The roof of a small racing quadcopter ties its posts together and carries the radio gear. From the craft's centre, M3 screws enter four posts 15.25 mm to each side, 30 mm ahead and behind. Two upright plates 1.5 mm thick push 5 mm long tabs up into it, 10.25 mm to each side and 29.5 mm ahead. A 1/4-36 antenna socket with a 10 mm washer sits on the midline 25.3 mm behind. A 20 × 23 mm transmitter hangs beneath, centred 1.5 mm behind, on two tape pads 5 mm wide and 9 mm long along the midline. A 1.5 mm aerial must come up through the plate near the tail. Propeller discs of 129 mm turn about points 77.8 mm out both ways, and the roof must stay outside them. Upside down, it bears the craft's 6 N. Yearly need: 2,000, light and cheap.

Low loads and many openings make this a routed sheet: 2 mm phenolic laminate, 43 mm wide and 77 mm long. The outline is widest at the four posts and narrows between them to save weight. At its front corners it stays 8.8 mm outside the propeller discs.

The slots for the upright plates are 6.2 × 1.55 mm. Their straight part is 4.65 mm long, so the corners of the 5 mm tabs bear in the round ends, where the slot is 1.51 mm wide and leaves just 0.01 mm of side play. The antenna socket has a 6.5 mm hole. Beside it are two slots of 7 × 1.6 mm, and the aerial comes up through one of them, clear of the washer.

Two three-cornered windows lighten the middle. The spine left between them is at least 5.4 mm wide, just enough to back the 5 mm tape pads. A notch in the nose leaves most of the space between the upright plates open.

CAD program (build123d, mm):

```python
"""Top plate."""

from build123d import *

PLATE_T = 2
CHEEK_T = 1.5
M3_CLEAR = 3.2
STACK = 30.5  # standard 30.5 x 30.5 board pattern
STANDOFF_Y = 30
TAB_Y = -29.5
TAB_SLOT = (6.2, 1.55)  # the tab's corners bear in its round ends
TIE_SLOT, TIE_SLOT_AT = (7, 1.6), (8.3, 24.7)
SMA_Y, SMA_HOLE = 25.3, 6.5  # SMA bulkhead, 1/4-36
TOP_OUTLINE = [(5, -28, 5), (8.2, -37.3, 2), (15.5, -37.3, 8), (22.8, -29.5, 5), (13.3, -14, 36), (13.3, 12, 50),
               (19.8, 32, 5), (15.3, 37.6, 3), (9.6, 34.3, 2), (5.6, 40, 1.2), (3.3, 39.3, 1), (3.3, 32.2, 3.2)]
TOP_WINDOW = [(8.9, -19.5, 0.7), (8.7, 15, 0.7), (2.6, -2, 2)]
CAMERA_W = 19  # standard micro camera
UP = (0, 0, 1)


def rounded(corners):
    """A flat outline through (x, y, radius) corners."""
    with BuildSketch() as shape:
        Polygon(*[corner[:2] for corner in corners], align=None)
        for x, y, radius in corners:
            if radius:
                fillet(shape.vertices().sort_by_distance((x, y, 0))[0], radius)
    return shape.sketch


def both_sides(half):
    """A half outline, and its mirror image across the Y axis."""
    return half + [(-x, y, radius) for x, y, radius in reversed(half)]


with BuildPart() as plate:
    extrude(rounded(both_sides(TOP_OUTLINE)), PLATE_T, dir=UP)
    for side in (1, -1):
        extrude(rounded([(side * x, y, r) for x, y, r in TOP_WINDOW]), PLATE_T, dir=UP, mode=Mode.SUBTRACT)
    with GridLocations(STACK, 2 * STANDOFF_Y, 2, 2):
        Hole(M3_CLEAR / 2)
    with BuildSketch():
        with Locations((0, SMA_Y)):
            Circle(SMA_HOLE / 2)
        with Locations((0, TAB_Y)), GridLocations(CAMERA_W + CHEEK_T, 0, 2, 1):
            SlotOverall(*TAB_SLOT, rotation=90)
        with Locations((0, TIE_SLOT_AT[1])), GridLocations(2 * TIE_SLOT_AT[0], 0, 2, 1):
            SlotOverall(*TIE_SLOT, rotation=90)
    extrude(amount=PLATE_T, mode=Mode.SUBTRACT)

result = plate.part
```
